- Rear foot of a walking toy dog, fixed rigidly to the leg. It pushes the toy forward and shows two dark claws.
- Datum: x forward from the ankle's axis, y from the paw's middle, z up from the floor.
- The leg's two halves close on the paw from both sides. Between them is a pocket 3.1 mm wide, with its rear wall at x = -0.48 and its roof at z = 7.4. A 2.4 mm peg crosses it at x = 0, z = 5.6, in a round room 6.3 mm across. The leg grips up to x = 3.4.
- A coloured toe cap comes down from above, over x = 5 to 19. Its 2.4 mm peg stands at x = 9.8 and ends at z = 1.4.
- The toy weighs 330 g, and two paws carry it at a time. A child may pull sideways on the claws with 30 N.
- 200,000 a year, the same piece left and right.

A symmetrical paw fits both sides, so it hangs on a lug in its middle plane. The lug is 3 mm thick. Its heel and top meet the pocket's two faces and key the paw against turning; the cemented peg, in an eye 5 mm across, only keeps it in.

The pull settles the material. At the middle of the claws, x = 14.6, 30 N acts 11.2 mm ahead of the leg's grip. On a section 7.3 mm high that gives about 32 MPa. A pull at the very tips, 15.7 mm ahead of the grip, gives about 45 MPa, and a child can pull there too. That would overload ABS, which bears 40 or so, and a thicker lug doesn't enter the leg's pocket. So the paw is of polycarbonate, which yields at about 60 MPa, a third above the load at the tips. Solvent cement joins it to the ABS of the leg and the toe cap, but can craze polycarbonate under stress, so the cemented paw needs a test with 30 N at the tips.

An instep 8 mm wide and 5 mm high ties claws and sole to the lug. It hides under the toe cap and takes the cap's peg in a 2.5 mm hole.

The claws are 9 mm long and hollow, with 1.1 mm walls, so they mould without sinks. Two grooves, 0.7 mm deep, cut teeth into their lower edges to grip on the push. The paw is injection moulded, with one slide for the ankle hole.

The part in CadQuery (millimetres):

```python
"""Hind paw."""

import math
import cadquery as cq

GAP = 0.15  # between mouldings that meet
CEMENT = 0.05  # bond line
DRAFT = 1  # degrees
CORE_DRAFT = 0.6  # ribs and deep bosses
ANKLE_Z = 5.6
LEG_PEG_D = 2.4
CLAW_Y, CLAW_X, CLAW_W, CLAW_H = 5.3, 14.6, 6.8, 7
CLAW_LENGTH = 9
SOLE_T, SOLE_HALF, PAW_LUG_T = 1.4, 5, 3  # the leg's pocket sets the lug, and polycarbonate bears the pull on it
INSTEP, INSTEP_H = (6.7, 12.7, -4, 4), 5  # x, x, y, y: under the toe cap, it ties the claws to the lug
TOE_PEG_X = 9.8  # the toe cap's peg is cemented in the instep
LUG_TOP, LUG_HEEL = 1.7, 0.4  # from the ankle: the two faces that key the paw


def drafted(x0, x1, y0, y1, start, end, draft=DRAFT):
    """A rectangular block that narrows from start up to end."""
    return (
        cq.Workplane("XY", origin=((x0 + x1) / 2, (y0 + y1) / 2, start))
        .rect(x1 - x0, y1 - y0)
        .extrude(end - start, taper=draft)
    )


def closed_spline(points):
    return cq.Edge.makeSpline(
        [cq.Vector(*p) for p in points], periodic=True, parameters=list(range(len(points) + 1))
    )


def net(rings):
    """Points on a smooth surface through rings of points, closer and more evenly spaced. Between rings it never overshoots."""
    rows = []
    for points in rings:
        curve = closed_spline(points)
        rows.append([c for k in range(2 * len(points)) for c in curve.positionAt(k / 2, mode="parameter").toTuple()])
    steps = [math.dist(a, b) for a, b in zip(rows, rows[1:])]
    rates = [[(v - u) / h for u, v in zip(a, b)] for a, b, h in zip(rows, rows[1:], steps)]
    inner = [[2 * p * q / (p + q) if p * q > 0 else 0 for p, q in zip(a, b)] for a, b in zip(rates, rates[1:])]
    ends = [[r * min(max((3 - s / r) / 2, 0.6), 1.5) if r else 0 for r, s in zip(rates[k], inner[k])] for k in (0, -1)]
    slopes, grid, count = [ends[0], *inner, ends[1]], [], 3 * len(rings) - 2
    for i in range(count):
        s, k = i * sum(steps) / (count - 1), 0
        while k < len(steps) - 1 and s > steps[k]:
            s, k = s - steps[k], k + 1
        t, h = s / steps[k], steps[k]
        row = [
            (1 + 2 * t) * (1 - t) ** 2 * a + t * (1 - t) ** 2 * h * p + t * t * (3 - 2 * t) * b + t * t * (t - 1) * h * q
            for a, b, p, q in zip(rows[k], rows[k + 1], slopes[k], slopes[k + 1])
        ]
        grid.append([tuple(row[j : j + 3]) for j in range(0, len(row), 3)])
    return grid


def skin(rings):
    """A sculpted body from its open rim (the first ring) to its crown."""
    return cq.Solid.makeLoft([cq.Wire.assembleEdges([closed_spline(row)]) for row in net(rings)])


def claw(length, depth=0.0):
    """One claw, at the left of the paw: a dome, pointed forward."""
    shape, rings = ((-0.5, 0), (-0.42, 0.38), (-0.1, 0.5), (0.28, 0.36), (0.5, 0), (0.28, -0.36), (-0.1, -0.5), (-0.42, -0.38)), []
    for share, size, back in ((0, 1, 0), (0.4, 0.93, 0.2), (0.75, 0.7, 0.8), (1, 0.2, 1.5)):
        z = share * (CLAW_H - depth) if share else -0.5 * bool(depth)
        rings.append([
            (CLAW_X - back + u * (length - 2.2 * depth) * size, CLAW_Y + v * (CLAW_W - 2 * depth) * size, z)
            for u, v in shape
        ])
    return cq.Workplane(obj=skin(rings))


def paw_tread(x):
    """Teeth under the hind claws grip the floor on the push."""
    return (
        cq.Workplane("XZ")
        .polyline([(x - 0.7, -0.1), (x + 0.7, -0.1), (x, 0.7)])
        .close()
        .extrude(10, both=True)
    )


lug = (
    cq.Workplane("XZ")
    .polyline([
        (0.04 - LUG_HEEL, 0),
        (8.5, 0),
        (8.5, SOLE_T),
        (6, ANKLE_Z + LUG_TOP),
        (-LUG_HEEL - 0.04, ANKLE_Z + LUG_TOP),
    ])
    .close()
    .extrude(PAW_LUG_T, both=True)
    .union(cq.Workplane("XZ").center(0, ANKLE_Z).circle(2.5).extrude(PAW_LUG_T, both=True))
    .intersect(drafted(-5, 10, -PAW_LUG_T / 2, PAW_LUG_T / 2, 0, 9, CORE_DRAFT))
)

outer = claw(CLAW_LENGTH)
hollow = claw(CLAW_LENGTH, 1.1)
paw_eye = cq.Workplane("XZ").center(0, ANKLE_Z).circle(LEG_PEG_D / 2 + CEMENT).extrude(PAW_LUG_T, both=True)

foot = (
    drafted(4.9, CLAW_X - 1.5, -SOLE_HALF, SOLE_HALF, 0, SOLE_T)
    .union(drafted(*INSTEP, SOLE_T / 2, INSTEP_H))
    .union(outer)
    .union(outer.mirror("XZ"))
    .union(lug)
    .cut(hollow)
    .cut(hollow.mirror("XZ"))
    .cut(paw_eye)
)

# a short straight hole with a lead-in at its mouth
peg_d = LEG_PEG_D + 2 * CEMENT
foot = (
    foot.copyWorkplane(cq.Workplane("XY", origin=(0, 0, INSTEP_H)))
    .pushPoints([(TOE_PEG_X, 0)])
    .cskHole(peg_d, peg_d + 0.5, 90, depth=INSTEP_H - SOLE_T + GAP)
)

for x in (CLAW_X, CLAW_X + 2.2):
    foot = foot.cut(paw_tread(x))

result = foot
```
